A camera housing of about 2.5 kg nods on a small gearmotor with a flange at each end of its shaft. You design the link from flange to housing; there is one on either side, so 50 a year.

From the tilt axis:

- The flange is 42 mm across, with a 12 mm spigot 7.5 mm long, an M6 thread in its end, and an M4 thread 16 mm above the axis that takes the drive.
- The housing's flat floor is 40 mm above. It is 8 mm thick and can be drilled.
- The turret under the motor comes up to 41 mm below the axis.

The housing tilts through 77°. The motor gives 5 N m at its peak, and you should assume that one side takes all of it. It is used outdoors on a vehicle that shakes.

The turret below limits the shape. A disc round the tilt axis keeps the same gap at every angle, and a 38 mm radius leaves 3 mm. On top, the disc runs into a straight foot, 52 mm wide and 40 mm above the axis, on which the housing stands.

It is cut by laser from 8 mm 6061-T6. That thickness leaves 2 mm on each side of an M4 thread in the edge. Two such threads, 32 mm apart and 10 mm deep, hold the housing's floor.

A 12 mm bore, reamed after the laser has cut it, centres the cheek on the spigot. A screw in the shaft's end clamps it to the flange through a washer 22 mm across, as an M6 button head is only 10.5 mm wide and would sink into the bore. The spigot ends 0.5 mm short of the cheek's outer face, so the washer bears on the cheek. A 4.5 mm hole 16 mm above the axis takes the drive screw. At 5 N m that screw carries 5 / 0.016 = 312 N, little for an M4. Two more 4.5 mm holes stand 24 mm from the axis.

The part in FreeCAD (millimetres):

```python
"""Tilt cheek."""

import math
import FreeCAD as App
import Part
from FreeCAD import Vector

LEFT = Vector(0, -1, 0)
UP = Vector(0, 0, 1)
PITCH = {3: 0.5, 4: 0.7, 5: 0.8, 6: 1, 8: 1.25, 10: 1.5, 12: 1.75, 16: 2}  # ISO coarse threads
CLEAR = {3: 3.4, 4: 4.5, 5: 5.5, 6: 6.6, 8: 9, 10: 11}  # ISO 273 medium clearance holes


def polar(radius, angle, centre=(0, 0)):
    return centre[0] + radius * math.cos(math.radians(angle)), centre[1] + radius * math.sin(math.radians(angle))


def both(half, centre=0):
    return centre - half, centre + half


CHEEK_R = 38
CHEEK_T = 8
CHEEK_PILOT = 12
CHEEK_DRIVE = 16
CHEEK_SCREWS = both(16)
CHEEK_HOLES = [polar(24, a) for a in (180, 240)]
HOOD_Z = (40, 169)


def on_y(y, points):
    return [Vector(x, y, z) for x, z in points]


def hole(points, out, d, depth):
    """Holes from points on a face that looks toward out."""
    return [Part.makeCylinder(d / 2, depth, p, out * -1) for p in points]


def blind_thread(points, out, d, depth):
    """Tapped to depth, and drilled three pitches further."""
    return hole(points, out, d, depth) + hole(points, out, round(d - PITCH[d], 1), depth + 3 * PITCH[d])


face, top = -CHEEK_T / 2, HOOD_Z[0]
outline = on_y(face, [polar(CHEEK_R, 20), (26, top), (-26, top), polar(CHEEK_R, 160)])
arc = Part.Arc(outline[-1], Vector(0, face, -CHEEK_R), outline[0]).toShape()
profile = Part.Wire(Part.makePolygon(outline).Edges + [arc])
part = Part.Face(profile).extrude(Vector(0, CHEEK_T, 0))

holes = hole([Vector(0, face, 0)], LEFT, CHEEK_PILOT, CHEEK_T)
holes += hole(on_y(face, [(0, CHEEK_DRIVE), *CHEEK_HOLES]), LEFT, CLEAR[4], CHEEK_T)
holes += blind_thread([Vector(x, 0, top) for x in CHEEK_SCREWS], UP, 4, 10)

result = part.cut(holes)
Part.show(result)
```
